Design the fixed upper shell of a round floor robot, with the skirts beside its dust bin. Datum: robot centre on the floor, y forward, mm.

- Chassis posts, tops z 71, pilots 2.3: (±68,−65), (±76,−18), (±95,19), (±79,46), (±113,−76), (±110,84), (±29,125).
- Covers sit at z 73.4. Their outward-barbed legs, 8 wide, catch under z 71 at (±86,−36), (±66,36), (±112,−58), (±70,108); six 5 wide hooks at radius 151.6, bearings 30° to 330°.
- Side inserts: x 105.2 to radius 136, y −43 to 31.
- Keys: their carrier lies within x ±40, y −38 to 42. The opening for it, x ±62, y −50 to 53, also lets the handle's clamps in.
- Handle: pins at y 5.5, z 75.6, 19 N each; their clamps have screws at (±72,14) and hook under z 71 at y 0.9. Lowered, it rests at z 76.2; raised by 75°, its spurs, x 81.7 to 94, stop at y 6.1, down to z 63.6.
- Bin: 43° each side of the rear, its button 15°; a 16 wide hook catches at y −118. Match its surface: radius 175 at z 16, 171.8 at z 57.
- Bumper: ahead of y −3; stop its wall, at (±30,167.7), after 4.7.

Yearly: 300,000.

One ABS moulding makes deck, rear rim and skirts, so no seam has to be lined up beside the bin. The deck is 2.4 mm thick, from z 71 to 73.4, as the legs and hooks require. A raised ring, ribs and a frame round the rear half of the key opening stiffen it.

The skirts hang free from the rim down to z 16 and take knocks, so their lower part is 3.2 mm thick. Their waist lies 3.2 mm inside their foot and 1.4 mm inside the rim above, so a straight pull either way cannot release it; two side slides form it. The gate is at the front edge, under the bumper.

Bosses under the deck at (±72, 14) lengthen the thread for the clamps' screws, which share each pin's 19 N with the hooks. Two tabs reach forward to y 163 and stop the bumper after 4.7 mm. The window for the bin's hook is 18 mm wide, 1 mm clear on each side.

The part in build123d (millimetres):

```python
"""Top plate."""

import math
from build123d import *

WALL, THIN = 2.4, 1.6
DRAFT = 1
DEEP_DRAFT = 0.6
PILOT, CLEAR, BOSS = 2.3, 3.3, 6.4  # for 2.9 thread-forming screws
SKIRT_R, SKIRT_Z, HIP_R, HIP_Z, WAIST_R, WAIST_Z = 175, 16, 173.4, 38, 171.8, 57
RIM_R, RIM_INNER_R, RIM_Z, RIM_TOP = 173.2, 154.6, 69.6, 81.4
RIM_END_Y = -9
BIN_SEAM = 43
RELEASE_SEAM = 15
FACE_INNER_R = 102.3
BAND_R, BAND_HOOK_W, BAND_HOOKS = 151.6, 5, range(30, 360, 60)
COVER_R = 100
HANDLE_R, BAR_Y0, BAR_Y1, HANDLE_Z = 81.5, 61, 83, 76.2
HANDLE_PIVOT = (5.5, 75.6)
SPUR_L, SPUR_X, SPUR_STOP_Y = 12, 94, HANDLE_PIVOT[0] + 0.6  # the spurs that stop the raised handle
TURRET_Y = 160
PLATE_Z, PLATE_TOP, PLATE_R = 71, 73.4, 152.6
SKIRT_WALL = 3.2  # the skirts hang free, and take knocks
OPENING = [(62, -27), (62, 28), (37, 53), (-37, 53), (-62, 28), (-62, -27), (-38, -50), (38, -50)]
DECK_SCREWS = [(s * x, y) for x, y in ((68, -65), (76, -18), (95, 19), (79, 46)) for s in (1, -1)]
POST_SCREWS = [(s * x, y) for x, y in ((113, -76), (110, 84), (29, 125)) for s in (1, -1)]
INSERT_X, INSERT_R, INSERT_Y0, INSERT_Y1 = 105.2, 136, -43, 31
RING_TOP, RING_R, PLATFORM_X, PLATFORM_R, PLATFORM_TOP, FRAME_RIB = 74.1, 142, 50, 138, 74.8, 8
CLAMP_X, CLAMP_SCREW_Y, CLAMP_L, CLAMP_LEG_W, CLAMP_LEG_T = 72, 14, 9.2, 10, 2.5
COVER_LEGS, FACE_LEGS = ((86, -36), (66, 36)), ((112, -58), (70, 108))  # snap legs on each side
LEG_W = 8
LEG_T = 1.3
LATCH_Y, LATCH_W = -118, 16  # where the bin's hook catches, and the hook's width
FLOOR_R = 165
FLOOR_Y = -4


def polar(r, bearing):
    return r * math.sin(math.radians(bearing)), r * math.cos(math.radians(bearing))


def pair(x, y):
    return [(x, y), (-x, y)]


def facing(r, bearing, z=0):
    """A place at that radius and bearing whose +y points outward."""
    return Location((*polar(r, bearing), z), -bearing)


def outline(*corners, r=0):
    with BuildSketch(mode=Mode.PRIVATE) as s:
        Polygon(*corners, align=None)
        if r:
            fillet(s.vertices(), r)
    return s.sketch


def rect(x0, x1, y0, y1, r=0):
    return outline((x0, y0), (x1, y0), (x1, y1), (x0, y1), r=r)


def rects(w, h, places, r=0):
    with BuildSketch(mode=Mode.PRIVATE) as s:
        with Locations(*places):
            RectangleRounded(w, h, r) if r else Rectangle(w, h)
    return s.sketch


def discs(d, places=((0, 0),)):
    with BuildSketch(mode=Mode.PRIVATE) as s:
        with Locations(*[tuple(p[:2]) for p in places]):
            Circle(d / 2)
    return s.sketch


def grown(sketch, by):
    with BuildSketch(mode=Mode.PRIVATE) as s:
        add(sketch)
        offset(amount=by, kind=Kind.INTERSECTION)
    return s.sketch


def both(sketch):
    """The sketch on the right, and its mirror image on the left."""
    return sketch + sketch.mirror(Plane.YZ)


def wedge(half_angle, r=260):
    """The sector that reaches half_angle to each side of the rear."""
    return outline((0, 0), polar(r, 180 - half_angle), (0, -r), polar(r, 180 + half_angle))


def pad(sketch, z0, z1, draft=DRAFT, on=Plane.XY, mode=Mode.ADD):
    """Extrudes the sketch from z0 to z1; it narrows on the way by the draft."""
    solids = []
    for face in sketch.faces():
        solid = Solid.extrude(face.moved(Pos(0, 0, z0)), (0, 0, z1 - z0))
        if draft:
            walls = [f for f in solid.faces() if abs(f.normal_at().Z) < 0.5]
            solid = solid.draft(walls, Plane((0, 0, z0), z_dir=(0, 0, z1 - z0)), draft)
        solids.append(solid.moved(on.location))
    add(solids, mode=mode)


def pocket(sketch, z0, z1, draft=DRAFT, on=Plane.XY):
    pad(sketch, z0, z1, draft, on, Mode.SUBTRACT)


def holes(d, places, z0, z1, on=Plane.XY):
    pocket(discs(d, places), z0, z1, 0, on)


def pilots(d, places, mouth, floor):
    """Holes for thread-forming screws."""
    pocket(discs(d, places), mouth, floor, DEEP_DRAFT)


def revolved(section, at=(0, 0), mode=Mode.ADD):
    """Revolves a sketch in (radius, z) about the upright through at."""
    add(Solid.revolve((Plane.XZ * section).face(), 360, Axis.Z).moved(Pos(*at)), mode=mode)


def turned(*profile, at=(0, 0), mode=Mode.ADD):
    revolved(outline(*profile), at, mode)


RIM_OUTSIDE = [(RIM_R, RIM_Z), (RIM_R - 0.2, 73.5), (167, 79.6), (156, RIM_TOP), (RIM_INNER_R, 80.8)]
RIM_INSIDE = [(156.6, 78.9), (165.9, 77.4), (169.5, 73.8), (169.55, RIM_Z)]


def skirt_section(*above, cove=False, wall=WALL):
    """The wall curves in to a waist, and with a cove out again; above are the corners from there round to its inside."""
    with BuildSketch(mode=Mode.PRIVATE) as section:
        with BuildLine():
            hip = ThreePointArc((SKIRT_R, SKIRT_Z), (SKIRT_R - 0.45, (SKIRT_Z + HIP_Z) / 2), (HIP_R, HIP_Z))
            waist = TangentArc(hip @ 1, (WAIST_R, WAIST_Z), tangent=hip % 1)
            TangentArc(waist @ 1, above[0], tangent=waist % 1) if cove else Line(waist @ 1, above[0])
            Polyline(*above, (WAIST_R - 2.1, WAIST_Z), (HIP_R - wall, HIP_Z), (SKIRT_R - wall, SKIRT_Z), (SKIRT_R, SKIRT_Z))
        make_face()
    return section.sketch


def floor_outline(less=0):
    return discs(2 * (FLOOR_R - less), [(0, FLOOR_Y)])


def insert_outline():
    return rect(INSERT_X, 150, INSERT_Y0, INSERT_Y1) & discs(2 * INSERT_R)


with BuildPart() as plate:
    # rear rim and side skirts
    revolved(skirt_section(*RIM_OUTSIDE, (153, PLATE_TOP), (150, PLATE_TOP), (150, PLATE_Z), (155, PLATE_Z), *RIM_INSIDE, cove=True, wall=SKIRT_WALL))
    pocket(rect(-200, 200, RIM_END_Y - 0.7, 200), 83, SKIRT_Z - 1, DEEP_DRAFT)
    pocket(wedge(BIN_SEAM + 0.2), SKIRT_Z - 1, RIM_Z, DEEP_DRAFT)
    pocket(wedge(RELEASE_SEAM + 0.2) - discs(2 * PLATE_R), 83, RIM_Z - 1)
    pad(discs(2 * PLATE_R - 0.6) + (floor_outline(1) & rect(-154.5, 154.5, RIM_END_Y - 3, 159.5)), PLATE_Z, PLATE_TOP, 0)
    # ledge under the bumper's lip
    pad(both((floor_outline(1.3) - floor_outline(3.3)) & rect(20, 152, 0, 200)), PLATE_TOP, 77.4)
    pocket(rect(-4, 4, 150, 170), PLATE_Z, PLATE_TOP, 0)
    pad(both(rect(10, 30, 155, 163)), PLATE_Z, PLATE_TOP, 0)  # these stop the top of the bumper
    # ring round the centre cover, and the finger scoop ahead of the handle
    turned((COVER_R + 0.4, PLATE_TOP), (COVER_R + 0.55, 80.2), (FACE_INNER_R - 0.35, 80.2), (FACE_INNER_R - 0.2, PLATE_TOP))
    with BuildPart():
        turned((89, PLATE_TOP), (COVER_R + 1, 79.6), (COVER_R + 1, PLATE_TOP))
        pad(rect(-70, 70, BAR_Y1 + 0.5, 110), PLATE_TOP, 80, mode=Mode.INTERSECT)
    with BuildPart(mode=Mode.SUBTRACT):
        turned((89.5, PLATE_Z), (COVER_R - 0.5, 76.2), (COVER_R - 0.3, PLATE_Z))
        pad(rect(-70, 70, BAR_Y1 + 3, 110), PLATE_Z, 80, mode=Mode.INTERSECT)
    # under the covers: a thicker ring with the front platform, the frame round the rear half of the opening, ribs, and the recesses behind the handle's heels
    opening, ring = outline(*OPENING, r=4), discs(2 * RING_R + 1) - discs(2 * FACE_INNER_R + 4.6) - discs(44, [(0, TURRET_Y - 3)])
    leg_room = rects(6, LEG_W + 2, [at for x, y in FACE_LEGS for at in pair(x - 0.5, y)])
    pad(ring - both(grown(insert_outline(), 1.5)) - rect(-38, 38, -150, -136) - discs(BOSS, POST_SCREWS[:4]) - leg_room, PLATE_TOP, RING_TOP, 0)
    pad(ring & rect(-PLATFORM_X, PLATFORM_X, 0, 150) & discs(2 * PLATFORM_R), RING_TOP, PLATFORM_TOP, 0)
    pad(both(rect(PLATFORM_X - THIN, PLATFORM_X, 94, 123)), PLATFORM_TOP, 77.4)
    pad((grown(opening, FRAME_RIB + THIN) - grown(opening, FRAME_RIB)) & rect(-80, 80, -80, -1), PLATE_TOP, 77.6)
    pad(both(rects(THIN, 17, [facing(113.5, 35)]) + rects(THIN, 23, [facing(116.5, 51)])), PLATE_TOP, 77.6)
    ring_rib = (discs(2 * (RING_R + THIN)) - discs(2 * RING_R)) & both(outline((0.1, 0), polar(500, 22), polar(500, 160)))
    pad(ring_rib + rects(116, THIN, [(0, -73)]), PLATE_TOP, PLATFORM_TOP, 0)
    pocket(both(rect(85, 97, -22, -7)), PLATE_TOP, PLATE_TOP - 0.6, 0)
    # the handle's rests, and the stops of its spurs
    pad(discs(4, pair(50, BAR_Y0 + 1.8)), PLATE_TOP, HANDLE_Z)
    stop = both(rect(86, SPUR_X, SPUR_STOP_Y, 14.5) - rect(88.2, SPUR_X - 2.2, SPUR_STOP_Y + WALL, 15))
    pad(stop, HANDLE_PIVOT[1] - SPUR_L, PLATE_Z, -DEEP_DRAFT)
    pad(stop, PLATE_TOP, HANDLE_Z, 0)
    pad(discs(BOSS, pair(CLAMP_X, CLAMP_SCREW_Y)), PLATE_Z, 65.5)
    pilots(PILOT, pair(CLAMP_X, CLAMP_SCREW_Y), PLATE_TOP, 65)
    windows = opening + rects(20, 3, [facing(135.5, a) for a in (155, 205)]) + both(grown(insert_outline(), -1.4)) + rect(-LATCH_W / 2 - 1, LATCH_W / 2 + 1, LATCH_Y - 0.2, LATCH_Y + 6)
    windows += both(rect(HANDLE_R - 0.8, 85.6, 0, 10.5) + rect(HANDLE_R - 0.8, COVER_R + 0.1, -7.6, SPUR_STOP_Y - 0.2))
    heel = HANDLE_PIVOT[0] - CLAMP_L / 2  # the legs of the handle clamps slide into these slots
    windows += both(rect(OPENING[0][0] - 2, CLAMP_X + CLAMP_LEG_W / 2 + 0.2, heel - 0.2, heel + CLAMP_LEG_T + 0.2))
    windows += rects(BAND_HOOK_W + 0.6, 2, [facing(BAND_R - 0.95, a) for a in BAND_HOOKS])
    for x, y in COVER_LEGS + FACE_LEGS:
        windows += both(rect(x - LEG_T - 1, x + 0.05, y - LEG_W / 2 - 0.25, y + LEG_W / 2 + 0.25))
    pocket(windows, PLATE_Z, RING_TOP, 0)
    holes(CLEAR, DECK_SCREWS + POST_SCREWS, PLATE_Z, PLATFORM_TOP)

result = plate.part
```
